A moving table runs on two rails, and plastic dust must stay off them. Please design the fixed cover that lies over the track while the table's saddle slides past underneath and around it.

Take u along the track from its middle, v across, and w up from the rail seats. End plates stand at u ±224, with M3 screws through them at v ±54, w 20.5; nothing can support the cover in between. The saddle's web reaches w 22 within v ±49.5. Its arms go out sideways below w 16 and rise again beyond v ±59. The table's underside is at w 31. Below the arms, the track's bed has side walls that end at w 9, with their outer faces at v ±58. Someone will lean a hand on the cover, so allow 20 N at midspan without it touching the saddle. We need 300 a year.

The cover has to span 448 mm on its ends alone, in a gap only 9 mm high. A flat sheet would have no depth to stiffen it and nowhere for the end screws. I use a 6063-T6 extrusion: a 1.5 mm top with a solid 7.5 mm square bar along each edge.

The bars do two jobs. They take the M3 threads, 7 mm deep, and they give the section about 1,140 mm⁴. A 20 N hand at midspan then bends it 20 x 448³ / (48 x 69,000 x 1,140) = 0.48 mm. Its own 3 N adds about 0.05, and the thin top gives roughly 0.16 more between the bars.

The underside is at w 23, 1 mm above the saddle's web, so it stays clear. The bars sit between v 50.5 and 58 and end at w 17, which again leaves 1 mm to the saddle on every side. Those gaps are narrow and turned, but only beside the saddle. Along the rest of the track a slot 8 mm high stays open on each side, from the bed's wall at w 9 to the bar at w 17, because the arms must pass there. So the cover keeps falling dust off the rails, but not dust that drifts in sideways, and alone it meets that need only in part. The rails' guide blocks must have end wipers, and the rails must be wiped clean at each service. Cutting to length, tapping four holes and anodising finish it.

CAD program (CadQuery, mm):

```python
"""Y cover."""

import cadquery as cq

PITCH = {2: 0.4, 3: 0.5, 4: 0.7, 5: 0.8, 6: 1.0}

TRACK_HALF, TRACK_L, TRACK_TOP = 58, 448, 24.5
COVER_PORT = (54, 20.5)
Y_COVER = [(50.5, 23), (50.5, 17), (TRACK_HALF, 17), (TRACK_HALF, TRACK_TOP)]


def tap_blind(body, face, points, size, depth):
    """Tapped holes in an end face, with the core drilled three pitches deeper."""
    for d, deep in ((size, depth), (size - PITCH[size], depth + 3 * PITCH[size])):
        body = body.faces(face).workplane(origin=(0, 0, COVER_PORT[1])).pushPoints(points).hole(d, deep)
    return body


part = (
    cq.Workplane("YZ")
    .polyline(Y_COVER + [(-y, z) for y, z in reversed(Y_COVER)])
    .close()
    .extrude(TRACK_L / 2, both=True)
    .edges("|X and >Z")
    .fillet(1)
)
for side in ("<X", ">X"):
    part = tap_blind(part, side, [(-COVER_PORT[0], 0), (COVER_PORT[0], 0)], 3, 7)

result = part
```
